- Pushes a floor robot's bumper back out after each knock. Two work side by side; 200,000 are needed a year.
- Datum: the top of a small chassis boss, and the axis of its 2.6 mm screw.
- The bumper's inner wall is 17 mm ahead of the screw, curved to a radius of 160 mm. It comes 3.3 mm closer in a full knock.
- Push on the wall: at least 0.5 N at rest, so that the bumper returns, and no more than 5 N at full travel.
- A microswitch about 13 mm long is centred 15 mm to one side of the screw and 4 mm ahead of it. It stands 1.3 mm above the boss top and must stay free. So must the head of its own screw, 3.8 mm across, which stands 3 mm above the boss top, 19 mm to the same side and 3.6 mm ahead.
- Free height over the boss: 14 mm.
- Dust and damp indoors; many thousands of knocks.

A low force over several millimetres, in damp air, suits a thin leaf of 301 stainless strip. It is blanked and bent from 0.3 mm stock, with no finish needed.

Two wings, each 26 mm long and 7 mm high, spread from a 14 mm middle and touch the wall on both sides. Each gives 3EI/L³ = 0.52 N/mm. Fitted, the tips are pressed in by about 0.8 mm, so the spring pushes with 0.8 N at rest and 2 × 0.52 × 4.1 = 4.3 N at full travel. The wing's root then sees 2.13 × 26 / 0.105 = 530 MPa, well inside hard 301.

The wings start 2.5 mm above the boss and so pass over the switch. The head of the switch's screw reaches higher than that, but stays at least 2 mm behind the wing, even at full travel. The foot is 9 mm wide with a 2.9 mm hole, and a tab bent up from it carries the middle. All bends have a 1.2 mm inner radius, four times the thickness.

The model, in build123d:

```python
"""Leaf spring. Two wings that press the bumper out, and a foot.

z = 0 is the boss top. The origin lies 5.2 mm ahead of the screw's axis, and the bumper's wall is toward -y."""

from math import cos, hypot, radians, sin
from build123d import *

DRAFT = 0.7
SIDES = LEFT, RIGHT = 1, -1
LEAF_T = 0.3
LEAF_BEND_R = 1.2
LEAF_FLAT, LEAF_WING, LEAF_SPREAD, LEAF_HEIGHT, LEAF_FOOT, LEAF_SCREW = 14, 26, 21.2, (2.5, 9.5), (9, 9), 5.2


def outline(points):
    """A polygon; a third number rounds that corner."""
    with BuildSketch() as sketch:
        with BuildLine():
            Polyline([p[:2] for p in points], close=True)
        make_face()
        for radius in sorted({p[2] for p in points if len(p) > 2}):
            spots = [p for p in points if p[2:] == (radius,)]
            fillet([v for v in sketch.vertices() if any(hypot(v.X - p[0], v.Y - p[1]) < 1e-5 for p in spots)], radius)
    return sketch.sketch


def disc(radius, *places):
    with BuildSketch() as sketch:
        with Locations(*(places or [(0, 0)])):
            Circle(radius)
    return sketch.sketch


def bent(points, thickness, radius):
    """The section of a strip that is bent along a middle line."""
    ways = [(Vector(b) - Vector(a)).normalized() for a, b in zip(points, points[1:])]
    faces = []
    for side in SIDES:
        row = []
        for point, a, b in zip(points, ways[:1] + ways, ways + ways[-1:]):
            spot, turn = Vector(point) + Vector(-a.Y - b.Y, a.X + b.X) * (side * thickness / 2 / (1 + a.dot(b))), a.cross(b).Z
            row.append((spot.X, spot.Y) if abs(turn) < 1e-9 else (spot.X, spot.Y, radius + thickness * (turn * side < 0)))
        faces += row[::side]
    return outline(faces)


def prism(sketch, start, end, draft=DRAFT, on=Plane.XY):
    """The sketch lies at start, and narrows by the draft toward end."""
    with BuildPart() as body:
        extrude(sketch, abs(end - start), dir=(0, 0, 1))
        if draft:
            walls = [f for f in body.faces() if abs(f.normal_at().Z) < 0.5]
            add([s.draft([f for f in s.faces() if f in walls], Plane.XY, draft) for s in body.solids()], mode=Mode.REPLACE)
    return (body.part if end > start else body.part.mirror(Plane.XY)).moved(Location(on.offset(start)))


def pad(sketch, start, end, draft=DRAFT, on=Plane.XY):
    add(prism(sketch, start, end, draft, on))


def pocket(sketch, start, end, draft=DRAFT, on=Plane.XY):
    add(prism(sketch, start, end, draft, on), mode=Mode.SUBTRACT)


def across(sketch, x0, x1):
    """A section in y and z, drawn along x."""
    return prism(sketch, x0, x1, 0, Plane.YZ)


x, reach = LEAF_FLAT / 2, (LEAF_WING * cos(radians(LEAF_SPREAD)), LEAF_WING * sin(radians(LEAF_SPREAD)))
with BuildPart() as part:
    pad(bent([(-x - reach[0], -reach[1]), (-x, 0), (x, 0), (x + reach[0], -reach[1])], LEAF_T, LEAF_BEND_R), *LEAF_HEIGHT, 0)
    add(across(bent([(0, LEAF_HEIGHT[0] + 1), (0, LEAF_T / 2), (LEAF_FOOT[1], LEAF_T / 2)], LEAF_T, LEAF_BEND_R), -LEAF_FOOT[0] / 2, LEAF_FOOT[0] / 2))
    pocket(disc(1.45, (0, LEAF_SCREW)), -1, 1, 0)

result = part.part
```
